Design the bracket from which the hoist actuator of a body-weight support hangs. It stands on the back of a vertical aluminium plate 12 mm thick, which has six M6 threads on a 60 mm circle. The actuator's eye is 28 mm wide with a 12.2 mm bore, its middle lies 73 mm behind the plate on the circle's axis, and an M12 bolt passes through it from behind. The actuator's gear case begins 18 mm below the eye's middle and reaches 12 mm past the eye's near face toward the plate. The load acts along the plate: 3000 N at most when lifting, about 3600 N when a user falls into the harness, and 6000 N if the actuator's limiter fails. Yearly need: 20, for indoor machines.

Everything lies on one axis, so this is a turned part: a flange on the plate and a post that ends at the eye's near face, 73 − 14 = 59 mm out.

The post is 34 mm thick, which leaves 1 mm to the gear case under it. At the end of its 4 mm root radius the eye's middle is 61 mm away, so a failed limiter bends it to 6000 × 61 / 3859 mm³ = 95 MPa. 6061-T6 bears that well, and a fall brings only 57 MPa. The M12 thread goes 25 mm deep and stops well short of that root.

The flange is 75 mm across and 8 mm thick. That leaves about 4 mm of metal outside the six 6.6 mm holes, and the screw heads clear the root radius. At 6000 N the most loaded screw is pulled with about 2 × 438 N m / (6 × 0.03 m) = 4.9 kN, which an M6 holds. The holes are drilled in a jig after turning.

CAD program (FreeCAD, mm):

```python
"""Trunnion. The flange lies on the plate at Z = 0, and Z runs rearward.

FRONT_BACK and ROPE_Y place the plate's back and the eye's middle in the machine, 73 apart.
"""

import FreeCAD as App
import Part
from FreeCAD import Vector
import math

PITCH = {3: 0.5, 4: 0.7, 5: 0.8, 6: 1.0, 8: 1.25, 10: 1.5, 12: 1.75}
CORE = {3: 2.5, 4: 3.3, 5: 4.2, 6: 5.0, 8: 6.8, 10: 8.5, 12: 10.2}
CLEAR = {3: 3.4, 4: 4.5, 5: 5.5, 6: 6.6, 8: 9.0}
FRONT_BACK = -58
ROPE_Y = 15
TRUNNION_PCD = 60
TRUNNION_D = 75
TRUNNION_T = 8
TRUNNION_POST = 34
HOIST = dict(shut=520, eye=12.2, pin=10.2, lug=28, slot=6.2, rod=25, tube=38, motor=46, off=46, can=92, gear=45)


def ring(radius, count, z=0, start=0):
    angles = [math.radians(start + 360 * k / count) for k in range(count)]
    return [Vector(radius * math.cos(a), radius * math.sin(a), z) for a in angles]


def turned(*corners):
    """Revolves a section of (diameter, height) corners about Z."""
    points = [Vector(d / 2, 0, z) for d, z in corners]
    face = Part.Face(Part.makePolygon(points + points[:1]))
    return face.revolve(Vector(0, 0, 0), Vector(0, 0, 1), 360)


def drill(shape, places, d, depth):
    return shape.cut([Part.makeCylinder(d / 2, depth, p, Vector(0, 0, -1)) for p in places])


def tap(shape, places, d, depth):
    """A blind thread, with the tap drill's lead under it."""
    shape = drill(shape, places, d, depth)
    return drill(shape, places, CORE[d], depth + 2 * PITCH[d])


TRUNNION_L = ROPE_Y - HOIST["lug"] / 2 - FRONT_BACK

trunnion = turned((0, 0), (TRUNNION_D - 1, 0), (TRUNNION_D, 0.5), (TRUNNION_D, TRUNNION_T), (TRUNNION_POST, TRUNNION_T),
                  (TRUNNION_POST, TRUNNION_L - 1), (TRUNNION_POST - 2, TRUNNION_L), (0, TRUNNION_L))
# the root of the post
root = [e for e in trunnion.Edges if isinstance(e.Curve, Part.Circle)
        and abs(e.Curve.Radius - TRUNNION_POST / 2) < 1e-4 and abs(e.Curve.Center.z - TRUNNION_T) < 1e-4]
trunnion = trunnion.makeFillet(4, root)
trunnion = drill(trunnion, ring(TRUNNION_PCD / 2, 6, TRUNNION_T, 30), CLEAR[6], TRUNNION_T)
trunnion = tap(trunnion, [Vector(0, 0, TRUNNION_L)], 12, 25)

result = trunnion
Part.show(result)
```
